Inside a robot's wrist, the thin flexible cup of a gear set is fastened to the wrist housing. Design the piece inside the cup that clamps it. Datum: the housing's seat for the cup, z into the cup.

The cup's boss is 23 mm across and 2.4 thick, with an 11 mm bore and six 4.5 mm holes on a 17 mm circle. The thin diaphragm outside the boss must not be touched. The housing's web, 4.5 mm thick, has the same bore and holes, and M4 × 12 screws come through it from behind. The joint carries 26 N m at peak.

The piece also guides a 5 × 11 × 3 bearing at z = 6.4 to 9.4. This must slide on a wave washer, 8.6 × 10.6, that is 1 mm high when fitted and pushes with 40 N. Grease must pass along the axis. A rotating hub begins at z = 10.5. 1,000 a year.

Six screws at 8.5 mm radius must hold 26 N m by friction: 26 / 0.0085 = 3.1 kN. At about 4 kN each they give 6 × 4 × 0.15 = 3.6 kN. That needs sound threads in little space, so the ring is C45, turned and tapped. The screws reach about 5 mm into it.

A spigot of 10.96 mm passes through the cup's bore and 3 mm into the housing's, and so lines up both. The head is 23 mm across, exactly the boss, and keeps off the diaphragm.

The bearing's pocket is 11.01 mm, so the ring slides. It is 4 mm deep, for the 3 mm bearing and the 1 mm washer. The threads stand midway between pocket and rim, with 1 mm of steel on each side. That is thin, but neither the circle nor the boss can change.

The head ends at z = 9.4, 1.1 mm before the rotating hub. An 8 mm bore lets the grease through.

The part in OpenSCAD (millimetres):

```openscad
// J5 clamp ring. z is counted from the wrist's centre, so the housing's seat for the cup is at z = 20, not 0.

$fn = 96;
eps = 0.01;

BREAK = 0.3;  // chamfer of turned edges
PLAY = 0.04;  // comes off a pilot

CUP_LENGTH = 23.5;
CUP_BOSS = 23;
CUP_BOSS_THICK = 2.4;
CUP_BORE = 11;
CUP_BOLT_CIRCLE = 17;
CUP_BOLT_COUNT = 6;
J5_INPUT = 43.5;
J5_OUTPUT = J5_INPUT - CUP_LENGTH;
// 618/5, open, without shields: the grease passes through it into the cup
HUB_BEARING = 11;
HUB_BEARING_WIDTH = 3;
CUP_FLOOR = J5_OUTPUT + CUP_BOSS_THICK;
HUB_BEARING_AT = CUP_FLOOR + 4;
HUB_END = HUB_BEARING_AT + HUB_BEARING_WIDTH;
WAVE_ROOM = 1;
SLIDE = 0.01;

START = J5_OUTPUT - 3;
PILOT_R = (CUP_BORE - PLAY) / 2;
BOSS_R = CUP_BOSS / 2;
BORE_R = 8 / 2;
SEAT_R = (HUB_BEARING + SLIDE) / 2;
SEAT_AT = HUB_BEARING_AT - WAVE_ROOM;
TAP = 4;

// The turned body, with every standing edge chamfered.
module turned_ring() {
    rotate_extrude()
        polygon([
            // outside
            [PILOT_R - BREAK, START],
            [PILOT_R, START + BREAK],
            [PILOT_R, CUP_FLOOR],
            [BOSS_R - BREAK, CUP_FLOOR],
            [BOSS_R, CUP_FLOOR + BREAK],
            [BOSS_R, HUB_END - BREAK],
            [BOSS_R - BREAK, HUB_END],
            // bore
            [SEAT_R + BREAK, HUB_END],
            [SEAT_R, HUB_END - BREAK],
            [SEAT_R, SEAT_AT],
            [BORE_R + BREAK, SEAT_AT],
            [BORE_R, SEAT_AT - BREAK],
            [BORE_R, START + BREAK],
            [BORE_R + BREAK, START]
        ]);
}

// Threads are plain, at the major diameter.
module clamp_taps() {
    for (k = [0 : CUP_BOLT_COUNT - 1])
        rotate([0, 0, 360 * k / CUP_BOLT_COUNT])
            translate([CUP_BOLT_CIRCLE / 2, 0, CUP_FLOOR - 1])
                cylinder(d = TAP, h = HUB_END - CUP_FLOOR + 1 + eps);
}

difference() {
    turned_ring();
    clamp_taps();
}
```
